- Base of a folding quadcopter. Datum: belly centre, z up, nose toward −y; mm.
- Four arms turn at (±25.5, ±51), open 13.5° toward nose or tail. Bores taper from 4.4 to 4.15 over 12.1, undersides at z 1.2. Front arms fold 102°, rear 110°, and need stops at both ends. Each arm has a tail lug 3 wide that reaches 9 behind its pivot; its flanks are 5.2 off its centreline at 23.8 out.
- Retaining discs key on flats 2.8 apart, z 13.55 to 14.75, facing 51° from the open arm toward its fold.
- Lid bosses: (±13, ±44), ends at z 16. Lid's inner ends: y ±65.4 at the middle, bowed back by 3.1 at x ±27.
- Pack 18 x 58 x 7.2, y −32 to 26, with its plug and socket behind it to y 37.4; loaded from below behind a door.
- Flight board 18.8 x 68 x 0.8: underside z 15.6, y −12 to 56, screws at (6.2, 6) and (−6.2, 32.5).
- Video board 18 x 30: y −29, z 11.8.
- Camera pins 1.8 diameter: y −62.5, z 9.2; barrel radius 5.2, flat chin 4.9 below the pins. It tilts from level to 30° down, with a stop at each end.
- Lamps, 3 mm: (±14, −56.6, 8.35), (0, 57.2, 4.4). Antenna 4 x 20: y −49, z 7.
- Screws: 1.4 x 6.
- Rotor lift 0.3 N, 43.5 from each pivot.
- 200,000 yearly.

Nearly every neighbour drops in from above and the pack from below, so I make this one ABS moulding with a straight pull and no slides. At 200,000 a year that keeps the tool simple.

The floor is 1 mm thick. Two walls and a deck form a spine 22 mm wide over the pack. The deck stops short of the bay's ends, so the core can form the edges that the door catches on.

Each pivot post is 4.2 mm at its foot and tapers with the arm's bore, which leaves 0.2 mm of play all the way up. It is cored from below. Lift bends it by 0.3 × 43.5 = 13 N mm, about 2 MPa at the foot. Blocks stop the open arms, and fins on the spine stop the folded ones. The blocks are only 1 mm thick (STOP_T), so that the rear arms reach their fins: at 110° their flanks clear the corners of their own blocks by 0.3 mm. Blocks 1.7 mm thick, reaching further toward the pivot, would stop these arms at about 107°, and would overlap them by 0.4 mm at 110°.

The camera cradle, lamp saddles and antenna seat are open upward. Two buffers stand 0.15 mm behind the camera barrel to take a knock on the lens. The lid's screws sit deep in hollow towers, with heads bearing at z 15.

CAD program (FreeCAD, mm):

```python
"""Chassis."""

import math
import FreeCAD as App
import Part
from FreeCAD import Vector

WALL, RIB = 1.0, 0.95
DRAFT = 0.6
SHUT_DRAFT = 3
GLUE_GAP = 0.05
SCREW_L = 6
PILOT_D, CLEAR_D, BOSS_D, PILOT_EXTRA = 1.1, 1.7, 3.2, 0.7
LID_HALF_W = 32.2
LID_HALF_L = 66.45
LID_BOW = 4.4
EYE_Z = 8.35
TAIL_Z = 4.4
BUTTON_Y = 21
FLOOR_GAP, LOBE_Y, LOBE_NECK_X, LOBE_STEP_Y = 0.25, 44, 19, 58.4
SPINE_HALF_W, SPINE_HALF_L, SPINE_TOP = 11, 45, 19.5
AIR_NOTCH_L, AIR_NOTCH_Z = 20, 12.5  # lets the rotors' wash through to the video board
BAY_HALF_L = 38
BAY_HALF_W = 9.9
BAY_TOP = 8.8
DECK_Z = BAY_TOP + WALL
TOWERS = [(x, y) for x in (-13, 13) for y in (-44, 44)]
TOWER_D, TOWER_BORE_D, TOWER_SEAT_Z, TOWER_SPIGOT = 5.4, 3.4, 15, 1
LIP_X, LIP_H = (12, 27), 2.8  # locates the shell's ends
CELL_L = 55
CELL_BOARD_L = 3
CELL_Y, CELL_PLAY = -32, 1  # the pack's front end, and the room between it and the ribs at its rear
CELL_END_Y = CELL_Y + CELL_L + CELL_BOARD_L
NAIL_W = 11
NAIL_L = 3.4
PIVOT_X, PIVOT_Y, ARM_Z, SPLAY = 25.5, 51, 7, 13.5
FRONT_FOLD, REAR_FOLD = 102, 110
POST_D = 4.2
POST_CORE_D = 2.2
SEAT_D = 9
SEAT_H = 0.2
KEY_H = 1.2
KEY_FLAT = 1.4
LUG_L, LUG_W, STOP_T, STOP_L, STOP_TOP = 9, 3, 1, 3.8, 5  # the open arm's tail lug meets a block on the screw tower, thin enough to clear the folded rear arm
FIN_T, FIN_L = 1.6, 12  # the folded arm meets a fin of the spine
DISC_GAP = 0.25
TIP_S = 44.1
TIP_R = 6.6
ROOT_R = 5.5
LOWER_ROWS = [(0, ROOT_R, 5.8, 1.6), (5, ROOT_R, 5.8, 1.6), (14, 5.2, 5.1, 3.6), (28, 5.2, 5.3, 3.6), (TIP_S, TIP_R, 5.5, 3.4)]  # x, half width, depth, corner
ROOT_DEPTH = LOWER_ROWS[0][2]
PAD_TOP = 6.3
SADDLE_S = 23.8
CAMERA_Y, CAMERA_Z, TILT = -62.5, 9.2, 30
BARREL_R = 5.2
BARREL_HALF_W = 4.45
CHIN_Z = -4.9
CHIN_R = 1.2
HEEL_W, BUFFER_X, BUFFER_T, BUFFER_L, BUFFER_GAP = 4.8, 3.55, 1.2, 2.6, 0.15  # two buffers behind the barrel take a knock on the lens
PIN_D = 1.8
PIN_PLAY = 0.2
CRADLE_X = (5.25, 6.55)
CRADLE_HALF_L = 2
BOARD_HALF_W = 9.4
BOARD_Z = 15.6
BOARD_T = 0.8
BOARD_TOP = BOARD_Z + BOARD_T
BOARD_SCREWS, BOARD_LEDGES_Y, BOARD_RIB_Y = [(6.2, 6), (-6.2, 32.5)], (-8, BUTTON_Y), 52
VIDEO_L = 30
VIDEO_Y = -29
TAPE_T = 2
VIDEO_Z = DECK_Z + TAPE_T
ANTENNA_D, ANTENNA_L, ANTENNA_Y, ANTENNA_Z = 4, 20, -49, 7
LAMP_D = 3
LAMPS = [(14, -56.6, EYE_Z, -45), (-14, -56.6, EYE_Z, -135), (0, 57.2, TAIL_Z, 90)]  # x, y, z, heading
ARMS = [
    ("front left", -SPLAY, 1, FRONT_FOLD),
    ("front right", 180 + SPLAY, -1, FRONT_FOLD),
    ("rear left", SPLAY, -1, REAR_FOLD),
    ("rear right", 180 - SPLAY, 1, REAR_FOLD),
]
POST_TOP = ARM_Z + PAD_TOP + DISC_GAP


def tan(degrees):
    return math.tan(math.radians(degrees))


def polar(radius, degrees):
    return radius * math.cos(math.radians(degrees)), radius * math.sin(math.radians(degrees))


def pivot(heading):
    x, y = polar(1, heading)
    return math.copysign(PIVOT_X, x), math.copysign(PIVOT_Y, y)


def disc_turn(heading, way):
    """The way a post's key flats face: half the front fold, 51°, from the open arm toward its fold."""
    return heading + way * FRONT_FOLD / 2


def placed(shape, x, y, heading):
    """The shape turned to its heading and moved to x, y."""
    return shape.transformed(App.Placement(Vector(x, y, 0), App.Rotation(Vector(0, 0, 1), heading)).toMatrix())


def peg(x, y, root, tip, d, draft=DRAFT):
    """A round boss or core pin from height root to height tip, d across at its tip and drafted."""
    height = abs(tip - root)
    cone = Part.makeCone(d / 2 + height * tan(draft), d / 2, height, Vector(x, y, root), Vector(0, 0, math.copysign(1, tip - root)))
    if x > 0:  # the seam of a tower hides in the spine's wall
        cone.rotate(Vector(x, y, 0), Vector(0, 0, 1), 180)
    return cone


def rib(x, y, root, tip, width, length, draft=DRAFT):
    """A rib or core from height root to height tip, width x length at its tip and drafted."""
    more = 2 * abs(tip - root) * tan(draft)
    ends = []
    for z, m in sorted([(root, more), (tip, 0)]):
        w, h = (width + m) / 2, (length + m) / 2
        corners = [Vector(x - w, y - h, z), Vector(x + w, y - h, z), Vector(x + w, y + h, z), Vector(x - w, y + h, z)]
        ends.append(Part.makePolygon(corners + corners[:1]))
    return Part.makeLoft(ends, True, True)


def rod(start, way, d, length):
    return Part.makeCylinder(d / 2, length, Vector(*start), Vector(*way))


def floor_end(x):
    """How far the chassis floor reaches toward nose or tail at x."""
    return LID_HALF_L - LID_BOW * (x / LID_HALF_W) ** 2 - WALL - FLOOR_GAP


def bay_room():
    """The cell's bay, open downward, with the rebate for its door."""
    top_w = BAY_HALF_W - BAY_TOP * tan(DRAFT)
    outline = [(-BAY_HALF_W, 0), (BAY_HALF_W, 0), (top_w, BAY_TOP), (-top_w, BAY_TOP), (-BAY_HALF_W, 0)]
    profile = Part.Face(Part.makePolygon([Vector(x, -BAY_HALF_L, z) for x, z in outline]))
    room = profile.extrude(Vector(0, 2 * BAY_HALF_L, 0))
    room = room.common(rib(0, 0, WALL, BAY_TOP, 40, 2 * (BAY_HALF_L - (BAY_TOP - WALL) * tan(SHUT_DRAFT)), SHUT_DRAFT))
    rebate = Part.makeBox(2 * SPINE_HALF_W + 2, 2 * BAY_HALF_L, WALL + 0.1, Vector(-SPINE_HALF_W - 1, -BAY_HALF_L, 0))
    return room.fuse(rebate)


def chassis_cores():
    """Counterbores of the four shell screws, and the hollows under the pivot posts."""
    hollow_top = POST_TOP + KEY_H + WALL - SCREW_L - PILOT_EXTRA - WALL
    return [*(peg(x, y, 0, TOWER_SEAT_Z, TOWER_BORE_D) for x, y in TOWERS), *(peg(*pivot(arm[1]), 0, hollow_top, POST_CORE_D) for arm in ARMS)]


def arm_row(x):
    """Half width, height and corner radius at x, eased from row to row."""
    k = next(i for i, row in enumerate(LOWER_ROWS) if row[0] > x)
    before, after = LOWER_ROWS[k - 1], LOWER_ROWS[k]
    t = (x - before[0]) / (after[0] - before[0])
    return [a + (b - a) * t * t * (3 - 2 * t) for a, b in zip(before[1:], after[1:])]


def camera_body():
    """A barrel with a square chin, drafted both ways from the tilt axis."""
    lift = BARREL_R * tan(DRAFT)
    x = -BARREL_HALF_W
    barrel = Part.Arc(Vector(x, BARREL_R, 0), Vector(x, 0, BARREL_R), Vector(x, -BARREL_R, 0)).toShape()
    chin = [(-BARREL_R, 0), (0.2 - BARREL_R, CHIN_Z + lift), (0, CHIN_Z - 0.02), (BARREL_R - 0.2, CHIN_Z + lift - 0.02), (BARREL_R, 0)]
    profile = Part.Wire([barrel, *Part.makePolygon([Vector(x, y, z) for y, z in chin]).Edges])
    body = Part.Face(profile).extrude(Vector(2 * BARREL_HALF_W, 0, 0))
    corners = [e for e in body.Edges if e.BoundBox.XLength > 1 and e.CenterOfMass.z < -1 and abs(e.CenterOfMass.y) > 1]
    body = body.makeFillet(CHIN_R, corners)
    waist, far = BARREL_HALF_W - 0.005, BARREL_HALF_W - 8 * tan(DRAFT)
    outline = [(waist, 0), (far, 8), (-far, 8), (-waist, 0), (-far, -8), (far, -8), (waist, 0)]
    sides = Part.Face(Part.makePolygon([Vector(x, y, -8) for x, y in outline])).extrude(Vector(0, 0, 16))
    return body.common(sides)


corner_x = LID_HALF_W - WALL - 2 * FLOOR_GAP
deck_l = 2 * (BAY_HALF_L - (BAY_TOP - WALL) * tan(SHUT_DRAFT))

# floor: a lobe at each end of the spine
side = [(SPINE_HALF_W, 0), (SPINE_HALF_W, BAY_HALF_L + 0.5), (LOBE_NECK_X, LOBE_Y), (LID_HALF_W, LOBE_Y), (LID_HALF_W, LOBE_STEP_Y), (corner_x, LOBE_STEP_Y), (corner_x, floor_end(corner_x))]
points = [Vector(-x, y, 0) for x, y in reversed(side)] + [Vector(x, y, 0) for x, y in side]
end = Part.Arc(points[-1], Vector(0, floor_end(0), 0), points[0]).toShape()
floor = Part.Face(Part.Wire([*Part.makePolygon(points).Edges, end])).extrude(Vector(0, 0, WALL))
corners = [e for e in floor.Edges if e.BoundBox.ZLength > WALL / 2 and (abs(e.CenterOfMass.y - LOBE_Y) < 0.01 or e.CenterOfMass.y > LOBE_STEP_Y + 1)]
floor = floor.makeFillet(1.5, corners)
chassis = floor.fuse(floor.mirror(Vector(0, 0, 0), Vector(0, 1, 0))).removeSplitter()
lips = []
for side in (-1, 1):
    spots = [side * x for x in (LIP_X[0], sum(LIP_X) / 2, LIP_X[1])]
    outer, inner = ([Vector(x, floor_end(x) - back, WALL) for x in spots] for back in (0.1, 0.1 + WALL))
    outline = Part.Wire([
        Part.Arc(*outer).toShape(),
        Part.makeLine(outer[2], inner[2]),
        Part.Arc(inner[2], inner[1], inner[0]).toShape(),
        Part.makeLine(inner[0], outer[0]),
    ])
    lip = Part.Face(outline).extrude(Vector(0, 0, LIP_H - WALL))
    lips += [lip, lip.mirror(Vector(0, 0, 0), Vector(0, 1, 0))]
chassis = chassis.multiFuse(lips)

# spine: two walls and the deck over the cell
top_x = SPINE_HALF_W - SPINE_TOP * tan(DRAFT) - WALL / 2
chassis = chassis.multiFuse([rib(side * top_x, 0, WALL / 2, SPINE_TOP, WALL, 2 * SPINE_HALF_L) for side in (-1, 1)])
chassis = chassis.fuse(Part.makeBox(2 * top_x, deck_l, WALL, Vector(-top_x, -deck_l / 2, BAY_TOP)))
chassis = chassis.cut(rib(0, VIDEO_Y + 2, SPINE_TOP, AIR_NOTCH_Z, 2 * SPINE_HALF_W + 2, AIR_NOTCH_L, SHUT_DRAFT))
fin_y = arm_row(SADDLE_S)[0] + (DECK_Z - ARM_Z) * tan(DRAFT) + FIN_L / 2 + 0.01
chassis = chassis.multiFuse([placed(rib(SADDLE_S, way * fin_y, WALL, DECK_Z, FIN_T, FIN_L), *pivot(heading), heading + way * fold) for _, heading, way, fold in ARMS])
chassis = chassis.cut(bay_room())
for y in (CELL_Y - CELL_PLAY / 2 - RIB / 2, CELL_END_Y + CELL_PLAY + RIB / 2):
    chassis = chassis.multiFuse([rib(side * (BAY_HALF_W - 2), y, BAY_TOP, 3, 5, RIB) for side in (-1, 1)])
nail = Part.makeBox(NAIL_W, 2 * NAIL_L, WALL, Vector(-NAIL_W / 2, -BAY_HALF_L - NAIL_L, 0))
nail = nail.makeFillet(1, [e for e in nail.Edges if e.BoundBox.ZLength > WALL / 2])
chassis = chassis.cut(nail)

# towers of the shell screws
seat_top = TOWER_SEAT_Z + WALL
chassis = chassis.multiFuse([peg(x, y, WALL / 2, seat_top + TOWER_SPIGOT, TOWER_D) for x, y in TOWERS])
chassis = chassis.cut([peg(x, y, seat_top + TOWER_SPIGOT, seat_top, BOSS_D + 0.25, 8) for x, y in TOWERS])
chassis = chassis.cut([rod((x, y, TOWER_SEAT_Z), (0, 0, 1), CLEAR_D, WALL) for x, y in TOWERS])

# pivot posts, and the stop blocks of the open arms
stop_y = LUG_W / 2 + (STOP_TOP - ARM_Z + ROOT_DEPTH) * tan(DRAFT) + STOP_L / 2 + 0.01
key_top = POST_TOP + KEY_H
for _, heading, way, _ in ARMS:
    x, y = pivot(heading)
    chassis = chassis.multiFuse([peg(x, y, WALL, WALL + SEAT_H, SEAT_D), peg(x, y, WALL, key_top, POST_D - (key_top - WALL) * 2 * tan(DRAFT))])
    chassis = chassis.cut([placed(rib(side * (KEY_FLAT + 1), 0, key_top, POST_TOP, 2, POST_D), x, y, disc_turn(heading, way)) for side in (-1, 1)])
    chassis = chassis.cut(peg(x, y, key_top, key_top + WALL - SCREW_L - PILOT_EXTRA, PILOT_D - 0.1))
    block = rib(STOP_T / 2 - LUG_L, way * stop_y, WALL, STOP_TOP, STOP_T, STOP_L).fuse(rib(-LUG_L - 1.2, way * (stop_y + 0.4), WALL, STOP_TOP, STOP_L, 2.6))
    chassis = chassis.fuse(placed(block, x, y, heading))
chassis = chassis.cut(chassis_cores())

# camera cradle, and the ribs that stop its chin at level and at full tilt
chassis = chassis.multiFuse([rib(side * sum(CRADLE_X) / 2, CAMERA_Y, WALL, CAMERA_Z, CRADLE_X[1] - CRADLE_X[0], 2 * CRADLE_HALF_L) for side in (-1, 1)])
chassis = chassis.cut(rod((-10, CAMERA_Y, CAMERA_Z), (1, 0, 0), PIN_D + PIN_PLAY, 20))
chassis = chassis.fuse(rib(0, CAMERA_Y + 3.3, WALL, CAMERA_Z + CHIN_Z - 0.01, HEEL_W, RIB))
tilted = App.Placement(Vector(0, CAMERA_Y, CAMERA_Z - 0.01), App.Rotation(Vector(1, 0, 0), TILT))
chassis = chassis.fuse(rib(0, CAMERA_Y - 0.1, WALL, CAMERA_Z + CHIN_Z, 6, 1.4).cut(camera_body().transformed(tilted.toMatrix())))

# buffers behind the camera, tied together and strutted to the spine; the antenna lies in a notch of each strut
buffer_top, buffer_end = CAMERA_Z + 1, CAMERA_Y + BARREL_R + BUFFER_GAP + BUFFER_L
chassis = chassis.fuse(rib(0, buffer_end - 0.6, WALL, CAMERA_Z - 1.2, 2 * BUFFER_X, RIB))
for side in (-1, 1):
    foot, head = Vector(side * BUFFER_X, buffer_end - 0.4, 0), Vector(side * top_x, 0.6 - SPINE_HALF_L, 0)
    along, length = math.degrees(math.atan2(head.y - foot.y, head.x - foot.x)), (head - foot).Length
    notch = rib(length * (ANTENNA_Y - foot.y) / (head.y - foot.y), 0, buffer_top + 1, ANTENNA_Z - 1, ANTENNA_D + 2, 2 * BUFFER_T)
    strut = rib(length / 2, 0, WALL, buffer_top, length, BUFFER_T).cut(notch)
    chassis = chassis.multiFuse([rib(foot.x, buffer_end - BUFFER_L / 2, WALL, buffer_top, BUFFER_T, BUFFER_L), placed(strut, foot.x, foot.y, along)])
chassis = chassis.cut(rod((-ANTENNA_L / 2, ANTENNA_Y, ANTENNA_Z), (1, 0, 0), ANTENNA_D + GLUE_GAP, ANTENNA_L))

# saddles of the lamps
for x, y, z, heading in LAMPS:
    saddle = rib(1.9, 0, WALL, z - 0.2, 1.2, LAMP_D + 2 * RIB).cut(rod((0, 0, z), (1, 0, 0), LAMP_D + GLUE_GAP, 4))
    chassis = chassis.fuse(placed(saddle, x, y, heading))

# seats of the two boards
chassis = chassis.multiFuse([peg(x, y, DECK_Z, BOARD_Z, BOSS_D) for x, y in BOARD_SCREWS])
chassis = chassis.cut([peg(x, y, BOARD_Z, BOARD_TOP - SCREW_L - PILOT_EXTRA, PILOT_D - 0.1) for x, y in BOARD_SCREWS])
chassis = chassis.multiFuse([rib(side * (BOARD_HALF_W - 0.1), y, DECK_Z, BOARD_Z, 2, RIB) for side in (-1, 1) for y in BOARD_LEDGES_Y])
chassis = chassis.multiFuse([rib(side * (BOARD_HALF_W - 0.6), BOARD_RIB_Y, WALL, BOARD_Z, RIB, 4) for side in (-1, 1)])
chassis = chassis.fuse(rib(0, VIDEO_Y - VIDEO_L / 2 + 1, WALL, VIDEO_Z, 10, RIB))
chassis = chassis.fuse(rib(0, VIDEO_Y + VIDEO_L / 2 + 0.8, DECK_Z, VIDEO_Z + BOARD_T, 10, RIB))

result = chassis.removeSplitter()
Part.show(result)
```
